Each hollow arm of a small climbing robot holds one lithium cell, 26.5 x 12 x 8 mm and 4.6 g, stuck down with foam tape 18 x 10 x 0.8 mm and centred at X 38; this tray carries it and closes the arm from below. With X out along the arm from the robot's centre and Z from the arm's rim, the inside is 22.6 mm wide at X 24.6, 13.6 mm at X 51.6, and ends at X 52, where a slot 6.6 mm wide and 1.8 mm high (Z 0.3 to 2.1) runs on to X 53.6. Two bosses for 2.2 mm screws end at Z 1.8 at (27, ±8.5), motor leads rise past the inner end near Y -3, and the robot runs upside down as often as not. Make twenty a year.

With 4.6 g to carry, a thin plate is enough: 1.2 mm of PETG, printed flat and solid. It follows the arm's taper with 0.3 mm of play at each side.

Screws go only into the two bosses at the inner end. At the outer end a 6 mm wide tab reaches 1.3 mm past the arm's end wall, into the slot. The tray is lifted in, slid outward until the tab is in the slot, and screwed down, so it holds upside down as well.

The tape carries the cell. Two fences, 2.4 mm high and 0.9 mm thick, keep it from creeping sideways, with 0.5 mm of play. They are 13 mm long and end at X 44.5, since the plate gets too narrow for them beyond X 46. A notch 12 mm wide and 2.4 mm deep in the inner edge lets the motor leads through.

The model, in CadQuery:

```python
"""Cell tray, as it lies in the +X arm. X counts from the robot's centre; z = 0 is the plate's underside, 0.6 above the arm's rim."""

import cadquery as cq

ON_BASE = (True, True, False)
SIDES = RIGHT, LEFT = (1, -1)
TIP_X = 69.5
TIP_W = 10
SHOULDER_X = 23
SHOULDER_Y = 12.8
WALL = 1.2
ROOM_X = 52  # the arms are solid beyond it
CLEAR_D = 2.4  # for the 2.2 mm screws
CELL_W = 12
CELL_X = 38
TRAY_T = 1.2
TRAY_ENDS = (24.6, 51.6)
TRAY_PLAY = 0.3
TRAY_SCREWS = [(27, side * 8.5) for side in SIDES]
TRAY_NOTCH = (2.4, 12)  # the wheel's leads rise through it
TAB = (1.3, 6)  # the outer end's tab sits this deep and wide in a slot
FENCE = (13, 0.9, 2.4)
CELL_PLAY = 0.5


def arm_half(x):
    """Half the arm's outside width at x."""
    return SHOULDER_Y + (TIP_W / 2 - SHOULDER_Y) * (x - SHOULDER_X) / (TIP_X - SHOULDER_X)


inner, outer = TRAY_ENDS
half = lambda x: arm_half(x) - WALL - TRAY_PLAY
notch = cq.Workplane("XY").center(inner, 0).rect(2 * TRAY_NOTCH[0], TRAY_NOTCH[1]).extrude(TRAY_T)
tab = cq.Workplane("XY").center(ROOM_X, 0).rect(2 * TAB[0], TAB[1]).extrude(TRAY_T)
tray = (
    cq.Workplane("XY")
    .polyline([(inner, -half(inner)), (outer, -half(outer)), (outer, half(outer)), (inner, half(inner))])
    .close()
    .extrude(TRAY_T)
    .cut(notch)
    .union(tab)
    .edges("|Z")
    .fillet(0.6)
    .faces(">Z")
    .workplane(origin=(0, 0, 0))
    .pushPoints(TRAY_SCREWS)
    .hole(CLEAR_D)
)
fences = (
    cq.Workplane("XY", origin=(0, 0, TRAY_T))
    .pushPoints([(CELL_X, side * (CELL_W / 2 + CELL_PLAY + FENCE[1] / 2)) for side in SIDES])
    .box(*FENCE, centered=ON_BASE)
)

result = tray.union(fences)
```
